The aiming turret of a spraying robot turns on a vertical shaft in two sealed ball bearings, 17 × 35 × 10 mm. Something has to keep them apart.

- The bearings share one 35 mm bore in a 6061 aluminium housing. From the bore's floor, the lower one fills 0 to 10 mm and the upper one 22 to 32 mm.
- Their outer rings are pressed in from above, one after the other, with up to 2 kN. The shaft slides through last, by hand.
- The ledge under the lower bearing has a 31 mm opening.
- The turret weighs 2.5 kg, and its weight comes down through the upper bearing.
- The inner rings and the shaft must turn freely.
- 100 a year; the place is sealed and dry.

Since the outer rings are the pressed ones, the spacer belongs between them. The upper bearing then goes home against it, and the pressing force reaches the ledge without crossing any balls. The turret's weight crosses only the upper bearing's.

It is a plain ring, 12 mm long. At 34.7 mm outside it drops into the bore with about 0.3 mm of play, yet can't shift far off centre. The 31 mm inside matches the ledge and stays well clear of the inner rings and shaft. On the 191 mm² of its end face, 2 kN is 10 MPa.

I turn it from 6061 tube. The alloy is the housing's own, so both grow alike when warm. Its length and the squareness of its ends are what matter.

The model, in build123d:

```python
"""Pan spacer. Its lower end is at z = 0, which is 10 mm above the bore's floor.

PAN_BEARING_Z counts from the housing's foot, 62 mm below that floor.
"""

from build123d import *

B6003 = (17, 35, 10)
PAN_BEARING_Z = (62, 84)


def outline(plane, corners):
    """A sketch through corners; a third number rounds its corner."""
    with BuildSketch(plane) as sketch:
        Polygon(*[c[:2] for c in corners], align=None)
        for x, y, radius in (c for c in corners if len(c) > 2):
            fillet(sketch.vertices().sort_by_distance((x, y, 0))[0], radius)
    return sketch.sketch


def rectangle(x0, x1, y0, y1, radius=0):
    return [(x, y, radius) if radius else (x, y) for x, y in ((x0, y0), (x1, y0), (x1, y1), (x0, y1))]


def chamfered(profile):
    """A turned profile of (radius, z); a third number breaks its corner."""
    points = []
    for k, corner in enumerate(profile):
        here = Vector(corner[:2])
        near = (profile[k - 1], profile[(k + 1) % len(profile)])
        points += [tuple(here + (Vector(n[:2]) - here).normalized() * corner[2])[:2] for n in near] if len(corner) > 2 else [corner]
    return points


def turned(profile, mode=Mode.ADD):
    revolve(outline(Plane.XZ, chamfered(profile)), Axis.Z, mode=mode)


def spacer_profile(bearing, levels):
    return rectangle(bearing[1] / 2 - 2, bearing[1] / 2 - 0.15, 0, levels[1] - levels[0] - bearing[2])


with BuildPart() as spacer:
    turned(spacer_profile(B6003, PAN_BEARING_Z))

result = spacer.part
```
